The chamber of an incubator is a stainless 304L sleeve that reaches 130 °C when it sterilises itself. Its front end must hang from the cabinet's painted front frame. Design the piece between the two.

Datum: the chamber's centre, seen from the front, x to the right.

- Sleeve: 517 x 613 mm outside, corner radius 33.5, wall 1.5.
- M4 screws come through the frame at x ±227 and ±275, z ±342, and at x ±284, z ±45. Insulating washers, 16 mm across and 6 mm thick, keep the piece off the frame. The shortest screws reach 4.5 mm past the washers.
- A door switch with M8 x 0.75 thread screws in at x -252, z -319.
- A heater frame surrounds the piece, with an opening of 592 x 714 mm.
- Load: 500 N downwards. Some of the screws also hold an inner door of 8 kg.
- Humid air, ethanol.
- 800 a year.

Twelve screws must find threads from the front, with nobody able to hold nuts behind. A flat ring of 4 mm plate gives M4 5.7 turns, within the reach of the shortest screws; the sleeve's own 1.5 mm would give two. Shared evenly, the 500 N comes to about 42 N a screw.

The ring is 304L, like the sleeve it is welded to. Its opening is 517.3 x 613.3 mm, so the sleeve slips in with 0.15 mm a side, close enough for a TIG seam.

Outside it measures 584 x 706 mm. At the sides that ends exactly at the rim of the washers, and it leaves 4 mm to the heater all round.

Laser cutting makes the outline. The twelve M4 holes and the switch's M8 x 0.75 hole are then drilled and tapped, and the ring is passivated.

The model, in CadQuery:

```python
"""Liner flange, drawn lying flat: y is the height that the brief calls z, and the front face, on the washers, is z = 0."""

import cadquery as cq

T = 1.5
SEAM = 0.3
ROOM_W = 514
ROOM_H = 610
ROOM_R = 32
RING_T = 4
RING = (584, 706)
PIVOT_MID, PIVOT_SCREWS, SCREW_Z, STRIKE_X, STRIKE_Z = 251, (-24, 24), 342, 284, 45
CORNER_SCREWS = [(s * PIVOT_MID + x, z) for s in (-1, 1) for z in (-SCREW_Z, SCREW_Z) for x in PIVOT_SCREWS]
SIDE_SCREWS = [(x, z) for x in (-STRIKE_X, STRIKE_X) for z in (-STRIKE_Z, STRIKE_Z)]
SWITCH_AT = (-252, -319)


def plate(size, r, z0, z1):
    return cq.Workplane("XY", origin=(0, 0, z0)).rect(*size).extrude(z1 - z0).edges("|Z").fillet(r)


opening = plate((ROOM_W + 2 * T + SEAM, ROOM_H + 2 * T + SEAM), ROOM_R + T, -RING_T, 0)

result = (
    plate(RING, 6, -RING_T, 0)
    .cut(opening)
    .faces(">Z")
    .workplane(origin=(0, 0, 0))
    .pushPoints(CORNER_SCREWS + SIDE_SCREWS)
    .hole(4)
    .pushPoints([SWITCH_AT])
    .hole(8)
)
```
